- Electrical contact for a toy motor's 4.5 V supply; it carries up to 0.75 A.
- Receives one pin of a plug. The pin is split and springs outward in a plain 2.6 mm bore.
- Mounted in a plastic wall with a 3.45 mm hole. On the outside is a recess, 4.7 mm wide and 0.8 mm deep, and from its floor the wall is 2.3 mm thick.
- A circuit board, 0.8 mm thick with a 3.6 mm hole, lies against the inside of the wall and must be connected to the contact.
- The motor's metal end lies 4.5 mm behind the recess floor and must not be touched.
- Children push the plug in and pull it out many times; neither may shift the contact.
- Two per motor, 200,000 a year.

The pin brings its own spring, so the contact can be a plain flanged cup. Brass conducts, solders and forms well. At 200,000 a year, cold heading from wire wastes far less metal than turning. One blow upsets the flange, and a second extrudes the bore and leaves its floor in.

The tube is 3.5 mm outside and 2.6 mm inside, and presses into the wall by 0.05 mm. A 4.5 × 0.6 mm flange sits 0.2 mm below the surface and takes the plug's push.

Wall and board together are 3.1 mm thick. The tube is 4 mm long, so 0.9 mm stands out for the solder and 0.5 mm stays clear of the motor. The soldered board takes the pull.

A floor, 0.4 mm thick, closes the bore at the tail, because the pin's length is not given. In an open bore, a pin that reaches more than 5.3 mm in from the wall's surface touches the motor's metal end, and two such pins short the battery. The floor stops the pin 4.4 mm in, 0.9 mm short of the motor. A longer pin still makes contact, but its plug stands off the wall by the rest of its length.

A 0.3 mm chamfer at the mouth guides the pin, and a small one at the tail helps the tube into its hole.

The model, in CadQuery:

```python
"""Socket. A brass cup: its flange at z = 0 takes the plug's push, the board that is soldered to its tail takes the pull, and its floor keeps the pin off the motor."""

import cadquery as cq

GAP = 0.1  # the tail's chamfer goes in this far, over a length of LEAD_IN
LEAD_IN = 0.3
PLUG_D = 2.6
JACK_D = 3.5
JACK_L = 4
JACK_FLOOR = 0.4  # closes the tail, so that a long pin can't reach the motor's metal end
JACK_FLANGE_D, JACK_FLANGE_H = 4.5, 0.6

bore, r, flange = PLUG_D / 2, JACK_D / 2, JACK_FLANGE_D / 2

result = (
    cq.Workplane("XZ")
    .polyline([
        (0, -JACK_L),
        (r - GAP, -JACK_L),
        (r, LEAD_IN - JACK_L),
        (r, 0),
        (flange, 0),
        (flange, JACK_FLANGE_H),
        (bore + LEAD_IN, JACK_FLANGE_H),
        (bore, JACK_FLANGE_H - LEAD_IN),
        (bore, JACK_FLOOR - JACK_L),
        (0, JACK_FLOOR - JACK_L),
    ])
    .close()
    .revolve(360, (0, 0, 0), (0, 1, 0))
)
```
